A vehicle camera stand has an upright plate that must be tied to a flat mounting block at each side, and this foot makes that corner. Take the plate's front face, the block's top and the foot's centre line as datum. The plate's lower edge is 8 mm up, and it has two holes for M5 screws at 17 mm up, 19 mm each side. The block has two M8 threads 24 mm ahead of the plate, 35 mm each side, for screws with 14 mm heads; its top is 120 mm long and reaches 48 mm forward. Each foot carries up to 260 N up or down and a tipping moment of 26 N m, forwards or backwards. It stands outdoors in dust and water. We need 200 a year.

The tipping moment has to turn the corner from a vertical plate to a flat block. I mill the foot from 6061-T6 and paint it. It is 104 mm long and 41 mm deep, with a 10 mm sole and a back wall 33 mm high.

Two 6 mm ribs slope from the wall down to the toe. They stand at 19 mm from centre, directly in front of the M5 threads, so the screws pull on the ribs and the threads have 10 mm of metal. Tipped backwards, the plate pivots on its lower edge, 9 mm under the screws: 26 N m / (2 × 9 mm) = 1.4 kN each, which M5 carries easily.

Outside the ribs the sole is open, which leaves 6 mm between rib and M8 head. A pocket 7 mm deep under the middle saves weight and leaves a 3 mm skin between the ribs.

The model, in build123d:

```python
"""Foot."""

from build123d import *

PITCH = {2.5: 0.45, 3: 0.5, 4: 0.7, 5: 0.8, 6: 1, 8: 1.25, 10: 1, 20: 1.5}
CORE = {2.5: 2.05, 3: 2.5, 4: 3.3, 5: 4.2, 6: 5, 8: 6.8, 10: 9, 20: 18.5}
CLEAR = {2.5: 2.9, 3: 3.4, 4: 4.5, 5: 5.5, 6: 6.6, 8: 9}
BIG_R = 6.5
FOOT_L = 104
FOOT_W = 41
FOOT_T = 10
FOOT_H = 33
FOOT_CREST, FOOT_TOE, FOOT_BACK, FOOT_ARCH = 4, 37, 8, 11
RIB_X, RIB_T, RIB_R = 19, 6, 10
BOLT_X, BOLT_Y = 35, -24
FOOT_SCREW_Z = 17
SOLE_POCKET = 52, -35, -6, 7  # length, front, rear, depth
DOWN = (Align.CENTER, Align.CENTER, Align.MAX)


def facing(at, out):
    """A place on a face whose outward normal is out."""
    return Plane(origin=at, z_dir=out).location


def drill(d, depth):
    Cylinder(d / 2, depth, align=DOWN, mode=Mode.SUBTRACT)


def tap(d, depth, through=False):
    drill(d, depth)
    if not through:
        drill(CORE[d], depth + 3 * PITCH[d])


def outline(*points):
    """A polygon; a third number rounds that corner."""
    with BuildSketch() as s:
        area = sum(a[0] * b[1] - a[1] * b[0] for a, b in zip(points, points[1:] + points[:1]))
        Polygon(*[p[:2] for p in points][::1 if area > 0 else -1], align=None)
        for x, y, r in (p for p in points if len(p) > 2):
            fillet(s.vertices().sort_by_distance((x, y, 0))[0], r)
    return s.sketch


def both_sides(*half):
    return outline(*half, *[(-p[0], *p[1:]) for p in reversed(half)])


def prism(sketch, start, end, plane=Plane.XY, mode=Mode.ADD):
    """Extrudes a sketch between two heights over a plane."""
    extrude(plane.offset(start) * sketch, end - start, dir=plane.z_dir, mode=mode)


def cut(sketch, start, end, plane=Plane.XY):
    prism(sketch, start, end, plane, Mode.SUBTRACT)


def oblong(x0, x1, y0, y1, r=0):
    return outline(*[(x, y, r) if r else (x, y) for x, y in ((x0, y0), (x1, y0), (x1, y1), (x0, y1))])


with BuildPart() as p:
    side = outline((0, 0), (0, FOOT_H), (-FOOT_CREST, FOOT_H), (-FOOT_TOE, FOOT_T), (-FOOT_W, FOOT_T), (-FOOT_W, 0))
    prism(side, -FOOT_L / 2, FOOT_L / 2, Plane.YZ)
    prism(both_sides((FOOT_L / 2, 0), (FOOT_L / 2, -FOOT_W, 5)), 0, FOOT_H, mode=Mode.INTERSECT)
    cut(oblong(RIB_T / 2 - RIB_X, RIB_X - RIB_T / 2, -2 * FOOT_W, -FOOT_ARCH, RIB_R), FOOT_T, FOOT_H)
    for k in (-1, 1):
        cut(oblong(k * (RIB_X + RIB_T / 2), k * FOOT_L, -2 * FOOT_W, -FOOT_BACK, RIB_R), FOOT_T, FOOT_H)
    with Locations((-BOLT_X, BOLT_Y, FOOT_T), (BOLT_X, BOLT_Y, FOOT_T)):
        drill(CLEAR[8], FOOT_T)
    with Locations(*[facing((x, 0, FOOT_SCREW_Z), (0, 1, 0)) for x in (-RIB_X, RIB_X)]):
        tap(5, 10)
    length, front, rear, depth = SOLE_POCKET
    cut(oblong(-length / 2, length / 2, front, rear, BIG_R), 0, depth)

result = p.part
```
